Design the lid for the hub and four arms of a toy quadcopter. It shuts in the electronics, holds the board down and stops the motors from lifting out under 0.16 N of thrust each.

Take heights from the frame's deck, where the lid lands. The hub there has a radius of 16.8 mm, with arms 7.4 mm wide along the diagonals and bays 7.2 mm wide on ±X out to radius 19.1 mm. Motors, 6 mm across, stand at radius 31.8 mm in pods that are 8.4 mm across at the deck, and end at +4.5; a turning shank of 2.4 mm comes down to +5.4. Blades pass above +8.5.

The board, 26 mm square, lies on four seats at (±11.2, ±11.2), with its top at −2.2. Pins of 1.1 mm rise to 0 at (11.2, 11.2) and (−11.2, −11.2). Screws of 1.4 mm come up at radius 23.6 mm on the diagonals, from frame bosses ending at −2.3 to a tip at +2. A light dome with a neck of 11.5 mm radius comes through the middle from below. 200,000 a year.

The lid follows the hub's plan as a 0.9 mm shell, injection moulded in ABS with a flat parting at its rim. A round turret in the middle, 4.3 mm high, has a hole of 11.55 mm radius for the light dome, whose flange can be bonded beneath.

Over each motor a collar closes 0.25 mm above the can. Its 4.6 mm hole clears the turning shank by 1.1 mm a side but is too small for the 6 mm can, so thrust cannot lift the motor out.

Four hollow posts reach down to the board and hold it on its seats. Their bores, about 1.4 mm, pass over the pins with a lead-in. Four more bosses meet those of the frame and have 1.1 mm pilots, so no screw shows from above. A raised panel, 0.4 mm high, tapers along each arm.

The part in CadQuery (millimetres):

```python
"""Hub cover."""

import math
import cadquery as cq

WALL, DRAFT = 0.9, 1.5
PLAY = 0.2
DECK_Z = 21.5  # the cover stands on the frame here
ROTOR_PITCH = 45
ARM = ROTOR_PITCH / math.sqrt(2)
DIAGONALS = (45, 135, 225, 315)
SCREW_L = 7
PILOT_D = 1.1
BOSS_D = 2.9
PILOT_STRAIGHT, LEAD_IN, TIP_ROOM = 3.1, 0.3, 0.55
ARM_SCREW_R, BOSS_MEET_Z = 23.6, 19.2
HUB_R, ARM_W, ARM_BLEND, ARM_Z = 16.8, 7.4, 8, 16.5
POD_D = 8.4
BAY_R = 18.1
BAY_W = 5.0
POST_AT = 11.2
POST_D = 2.4
PIN_D = 1.1
COVER_Z, TURRET_R, TURRET_Z = 24.4, 15.8, 25.8
COLLAR_HOLE_D, PANEL_W, PANEL_H = 4.6, (6.4, 1.6), 0.4
POST_BORE = PIN_D + 2 * PLAY
DOME_R = 11.5
DOME_PLAY = 0.1
MOTOR_D, MOTOR_L, MOTOR_Z = 6, 15, 11
MOTOR_TOP = MOTOR_Z + MOTOR_L
COLLAR_Z = MOTOR_TOP + 0.25
BOARD_T = 0.8
BOARD_Z = 18.5
BOARD_TOP = BOARD_Z + BOARD_T


def polar(r, angle, across=0.0):
    """A point r out along that direction, and across to the left of it."""
    c, s = math.cos(math.radians(angle)), math.sin(math.radians(angle))
    return (r * c - across * s, r * s + across * c)


def spots(r, body):
    """Copies of the body r out along each diagonal, turned to face along it."""
    shape = body.val()
    return (
        cq.Workplane("XY")
        .polarArray(r, DIAGONALS[0], 360, len(DIAGONALS))
        .eachpoint(lambda loc: shape.moved(loc))
    )


def post(d, z0, z1, draft=0.5):
    """A drafted round post that is d across at its free end z1."""
    root = d / 2 + abs(z1 - z0) * math.tan(math.radians(draft))
    return cq.Workplane(
        obj=cq.Solid.makeCone(root, d / 2, abs(z1 - z0), cq.Vector(0, 0, z0), cq.Vector(0, 0, z1 - z0))
    )


def pilot(d, z0, z1):
    """A hole from z0 up to z1, with a lead-in at z0; it tapers beyond its straight length."""
    return (
        cq.Workplane("XZ")
        .polyline([
            (0, z0),
            (d / 2 + 0.2, z0),
            (d / 2, z0 + LEAD_IN),
            (d / 2, z0 + PILOT_STRAIGHT),
            (PILOT_D / 4, z1),
            (0, z1),
        ])
        .close()
        .revolve(360, (0, 0), (0, 1))
    )


def star(z0, z1, inset, edge):
    """The hub with its four arms, widest at z0 and drafted toward z1, whose rim is rounded by edge."""
    hub_r, half_w, blend = HUB_R - inset, ARM_W / 2 - inset, ARM_BLEND + inset
    arm_end = ARM - 0.5
    # The blend between hub and arm meets the arm at blend_x and the hub at (hub_x, hub_y)
    blend_x = math.sqrt((hub_r + blend) ** 2 - (half_w + blend) ** 2)
    hub_x = blend_x * hub_r / (hub_r + blend)
    hub_y = (half_w + blend) * hub_r / (hub_r + blend)

    plan = cq.Workplane("XY", origin=(0, 0, z0)).moveTo(*polar(blend_x, DIAGONALS[0], -half_w))
    for angle in DIAGONALS:
        plan = (
            plan
            .lineTo(*polar(arm_end, angle, -half_w))
            .threePointArc(polar(arm_end + half_w, angle), polar(arm_end, angle, half_w))
            .lineTo(*polar(blend_x, angle, half_w))
            .tangentArcPoint(polar(hub_x, angle, hub_y), relative=False)
            .threePointArc(polar(hub_r, angle + 45), polar(hub_x, angle + 90, -hub_y))
            .tangentArcPoint(polar(blend_x, angle + 90, -half_w), relative=False)
        )
    return plan.close().extrude(z1 - z0, taper=DRAFT).faces(">Z").edges().fillet(edge)


def bay_plan():
    middle = (BAY_R + 1 + HUB_R - WALL) / 2
    return (
        cq.Sketch()
        .push([(middle, 0), (-middle, 0)])
        .rect(BAY_R + 1 - HUB_R + WALL, BAY_W + 2.2)
        .reset()
        .vertices()
        .filter(lambda v: abs(v.X) > BAY_R)
        .fillet(1)
    )


def turret(inset=0.0):
    """The round crown of the cover; with inset, the room inside it."""
    return (
        cq.Workplane("XY", origin=(0, 0, DECK_Z))
        .circle(TURRET_R - inset)
        .extrude(TURRET_Z - inset - DECK_Z, taper=DRAFT)
        .faces(">Z")
        .edges()
        .fillet(1.2 - inset)
    )


def cover_post():
    """A post under the turret's rim, whose top is stepped to end inside the roofs of turret and arm; the hub lies toward -X."""
    step = (
        cq.Workplane("XY", origin=(-POST_AT * math.sqrt(2), 0, COVER_Z - WALL / 2))
        .circle(TURRET_R + POST_D)
        .circle(TURRET_R - WALL + 0.2)
        .extrude(TURRET_Z - COVER_Z)
    )
    return post(POST_BORE + 2 * WALL, TURRET_Z - WALL / 2, BOARD_TOP).cut(step)


def make_cover():
    cover = star(DECK_Z, COVER_Z, 0, edge=1.5).union(turret())

    # A tapering raised panel runs along each arm
    panel = (
        cq.Workplane("XY", origin=(0, 0, COVER_Z))
        .polyline([
            (TURRET_R - 2, -PANEL_W[0] / 2),
            (ARM - 2, -PANEL_W[1] / 2),
            (ARM - 2, PANEL_W[1] / 2),
            (TURRET_R - 2, PANEL_W[0] / 2),
        ])
        .close()
        .extrude(PANEL_H, taper=40)
    )
    cover = cover.union(spots(0, panel))

    bays = cq.Workplane("XY", origin=(0, 0, DECK_Z)).placeSketch(bay_plan()).extrude(WALL, taper=DRAFT)
    cover = cover.union(bays)
    cover = cover.cut(star(DECK_Z, COVER_Z - WALL, WALL, edge=0.6)).cut(turret(WALL))

    # Collars close over the motors and keep them from lifting out
    collar = (
        cq.Workplane("XY", origin=(0, 0, DECK_Z))
        .circle(POD_D / 2)
        .extrude(COLLAR_Z + WALL - DECK_Z, taper=DRAFT)
        .faces(">Z")
        .edges()
        .fillet(0.8)
    )
    deck = cq.Vector(0, 0, DECK_Z)
    motor_room = (
        post(MOTOR_D + 0.3, DECK_Z, COLLAR_Z, 1)
        .union(cq.Solid.makeCone(MOTOR_D / 2 + 0.45, MOTOR_D / 2, 0.5, deck))
        .union(cq.Solid.makeCylinder(COLLAR_HOLE_D / 2, MOTOR_L, deck))
    )
    cover = cover.union(spots(ARM, collar)).cut(spots(ARM, motor_room))

    boss = post(BOSS_D, COVER_Z - WALL / 2, BOSS_MEET_Z, 1)
    screw_hole = pilot(PILOT_D, BOSS_MEET_Z, ARM_Z + SCREW_L + TIP_ROOM)
    cover = cover.union(spots(ARM_SCREW_R, boss)).cut(spots(ARM_SCREW_R, screw_hole))

    # Hollow posts pass over the frame's pins and hold the board down on its seats
    bore = post(POST_BORE - 0.1, BOARD_TOP, COVER_Z + PANEL_H - WALL).union(
        cq.Solid.makeCone(POST_BORE / 2 + 0.2, POST_BORE / 2 - 0.1, LEAD_IN, cq.Vector(0, 0, BOARD_TOP))
    )
    post_r = POST_AT * math.sqrt(2)
    cover = cover.union(spots(post_r, cover_post())).cut(spots(post_r, bore))

    roof = cq.Vector(0, 0, TURRET_Z - WALL)
    return (
        cover
        .cut(cq.Workplane(obj=cq.Solid.makeCylinder(DOME_R + DOME_PLAY / 2, WALL, roof)))
        .cut(cq.Workplane(obj=cq.Solid.makeCone(DOME_R + 0.3, DOME_R, 0.3, roof)))
    )


result = make_cover()
```
